Two work lamps on a demolition machine stand in guards that are open at the top. Falling concrete would hit the lamp housing there. Close the top.

- The guard is a U of 3 mm steel sheet: 130 mm wide over its cheeks, 89 mm from its back's outer face to the cheeks' front edges. Its two back corners have an outside radius of 7 mm. The top edge is level, and can be welded.
- The lamp is 124 mm wide. At the cheeks' front edges its top lies 3 mm below the guard's top edge. It reaches 50 mm further forward.
- The lamp is fitted from the front, after welding.
- Outdoor weather and dust.
- 300 a year.

A flat plate is enough, because the guard's top edge is already level. It is laser-cut from 3 mm S235, the guard's own thickness, so both heat evenly when they are welded.

The plate is 89 x 130 mm and ends flush with the guard's back, cheeks and front edges. It has no overhang for rubble or hoses to catch on. Its corners have a radius of 7 mm, which follows the guard's bends at the back; the front pair is rounded alike, so the plate can't be fitted the wrong way round. The cheeks end square, though, so at the front their tips stand bare, up to 3 mm beyond the rounding. Grind off their sharp corners after welding, or hoses can catch there.

It has no folded lip. With 3 mm above the lamp at the front, a lip would block the way in. The lamp's foremost 50 mm stay uncovered, which is the price of a roof that ends with its cheeks.

The part in CadQuery (millimetres):

```python
"""Lamp roof. The front is -x. The origin lies 208 mm behind the outer face of the guard's back, midway between the cheeks and level with the guard's top edge."""

import cadquery as cq

HOOD_T = 3
LAMP_W = 130
LAMP_BACK = -208
LAMP_FRONT = -297

result = (
    cq.Workplane("XY", origin=((LAMP_FRONT + LAMP_BACK) / 2, 0, 0))
    .rect(LAMP_BACK - LAMP_FRONT, LAMP_W)
    .extrude(HOOD_T)
    .edges("|Z")
    .fillet(7)
)
```
